Each side of a moving gantry needs an upright part that joins two guide blocks, a geared drive and the cross beam's seat. From the pinion's axis (x along travel, y up, mm), the blocks, each with four M8 on 40 x 40, sit at (±200, 89.8), the 235 long beam seat at (66.5, 395.8), the drive's M8 clamp screws at (±76, ±35) and its jack bar's at (±76, -73.5); switches (M3) go at (±225, -15), an oil distributor (M5) at (-160, 32), a carrier bracket (M6) at x 180 and 240, y -75 and -40, and a cover on both ends, 535 apart, at y -78, -18 and 42. A 203 x 127 column post, centred at x 66.5, is welded to the outer face from y 80 up to the seat. The drive's 90 mm body enters from below and needs 1 mm of mesh adjustment, the rack pulls 3.8 kN at y 31.8 against a mass at y 592, and 120 are needed a year.

The rack's pull and the mass lie 0.56 m apart, so the plate must pass 2.1 kN m into the blocks: 5.3 kN each at 400 mm spacing. An S235 plate finished to 18.8 mm does this in its own plane. The 231 mm neck up to the beam sees only about 10 MPa.

The outline is plasma-cut: a broad foot over both blocks and the narrower neck under the seat. A 94 mm notch, open at the bottom, lets the 90 mm reducer slide up into mesh. Its clamp holes are 10 mm for M8, which gives the 1 mm each way.

The blocks need a true seat, so that side is faced after the column is welded and stress-relieved. Brackets, switches and oil distributor screw into tapped holes, and the cover into the plate's end faces. Three 25 mm holes pass switch leads and oil lines.

The model, in FreeCAD:

```python
"""Carriage plate."""

import math
import FreeCAD as App
import Part
from FreeCAD import Vector

SKIN = 1.52
CARRIAGE_T = 18.8
SEAT_T = 22
PITCH = {3: 0.5, 4: 0.7, 5: 0.8, 6: 1.0, 8: 1.25, 10: 1.5, 12: 1.75, 24: 3.0}
TAP_DRILL = {3: 2.5, 4: 3.3, 5: 4.2, 6: 5.0, 8: 6.8}
CLEAR = {3: 3.4, 4: 4.5, 5: 5.5, 6: 6.6, 8: 9, 12: 13.5}
SIDES = (-1, 1)


def row(count, pitch, middle=0.0):
    return [middle + (k - (count - 1) / 2) * pitch for k in range(count)]


def pair(half, middle=0.0):
    return [middle - half, middle + half]


GUIDE_30 = dict(w=28, h=26, pitch=80, screw=8, sink=(14, 12), block=(97.4, 60, 45), lift=6, holes=20, depth=10)
TRAVEL_A_TURN = 200
PINION_R = TRAVEL_A_TURN / 2 / math.pi
DRIVE_SCREW = (76, 35)
DRIVE_SLACK_D = 10
DRIVE_NOTCH = 94
JACK_Y = -73.5
SWITCH_SCREW = 5.5
SWITCH_WAY = 55
OILER_SCREW = 35
OIL_WAY_D = 25
COLUMN_OILER = (-160, 592)
COLUMN_OIL_WAY = -100
X_RAIL_Z = 650
X_PITCH_LINE = -58
X_PINION_Z = X_RAIL_Z + X_PITCH_LINE - PINION_R
BEAM_X = 3480
BEAM_Z = 1000
COVER_X = 3262
COVER_L = 538
COVER_SCREW_ZS = row(3, 60, 542)
CARRIAGE_X, CARRIAGE_HALF, CARRIAGE_Z0, CARRIAGE_Z1, X_BLOCK_X = COVER_X + COVER_L / 2, COVER_L / 2 - SKIN, 465, 686, 200
SEAT_L = 235
SEAT_X, COLUMN_TOP = BEAM_X + SEAT_L / 2, BEAM_Z - 2 * SEAT_T
X_SWITCH = (225, 545)
X_BRACKET_SCREWS = [(x, z) for x in (180, 240) for z in (485, 520)]


def grid(xs, ys, z=0.0):
    return [Vector(x, y, z) for x in xs for y in ys]


def drilled(shape, places, d, depth, way=Vector(0, 0, 1)):
    """Round holes; those of 3, 5 and 6 mm through the plate are tapped right through, and the 10 mm ones are plain."""
    return shape.cut([Part.makeCylinder(d / 2, depth, place, way * -1) for place in places])


def tapped(shape, places, d, depth, way):
    shape = drilled(shape, places, d, depth, way)
    return drilled(shape, places, TAP_DRILL[d], depth + 3 * PITCH[d], way)


def drive_holes(z):
    """The clamp screws of a drive plate and the screws of its jack bar, about the pinion's axis."""
    return grid(pair(DRIVE_SCREW[0]), pair(DRIVE_SCREW[1]), z), grid(pair(DRIVE_SCREW[0]), [JACK_Y], z)


def make_carriage_plate():
    """Stands on two X blocks; the origin is on the pinion's axis, y up."""
    half, t = CARRIAGE_HALF, CARRIAGE_T / 2
    low, shoulder, top = (z - X_PINION_Z for z in (CARRIAGE_Z0, CARRIAGE_Z1, COLUMN_TOP))
    x0, x1 = pair(SEAT_L / 2 - 2, SEAT_X - CARRIAGE_X)
    notch = DRIVE_NOTCH / 2
    outline = Part.makePolygon([Vector(x, y, -t) for x, y in (
        (notch, 0), (notch, low), (half, low), (half, shoulder), (x1, shoulder), (x1, top),
        (x0, top), (x0, shoulder), (-half, shoulder), (-half, low), (-notch, low), (-notch, 0))])
    arc = Part.Arc(Vector(-notch, 0, -t), Vector(0, notch, -t), Vector(notch, 0, -t)).toShape()
    plate = Part.Face(Part.Wire(outline.Edges + [arc])).extrude(Vector(0, 0, 2 * t))

    clamp, jack = drive_holes(t)
    plate = drilled(plate, clamp, DRIVE_SLACK_D, 2 * t)
    block_xs = [x for centre in pair(X_BLOCK_X) for x in pair(GUIDE_30["holes"], centre)]
    plate = drilled(plate, jack + grid(block_xs, pair(GUIDE_30["holes"], X_RAIL_Z - X_PINION_Z), t), CLEAR[8], 2 * t)
    plate = drilled(plate, grid(pair(X_SWITCH[0]), pair(SWITCH_SCREW, X_SWITCH[1] - X_PINION_Z), t), 3, 2 * t)
    ways = grid(pair(X_SWITCH[0] - SWITCH_WAY), [X_SWITCH[1] - X_PINION_Z], t)
    plate = drilled(plate, ways + [Vector(COLUMN_OIL_WAY, X_RAIL_Z - X_PINION_Z, t)], OIL_WAY_D, 2 * t)
    plate = drilled(plate, grid(pair(OILER_SCREW, COLUMN_OILER[0]), [COLUMN_OILER[1] - X_PINION_Z], t), 5, 2 * t)
    plate = drilled(plate, [Vector(x, z - X_PINION_Z, t) for x, z in X_BRACKET_SCREWS], 6, 2 * t)
    for s in SIDES:
        plate = tapped(plate, [Vector(s * half, z - X_PINION_Z, 0) for z in COVER_SCREW_ZS], 5, 12, Vector(s, 0, 0))
    return plate


result = make_carriage_plate()
Part.show(result)
```
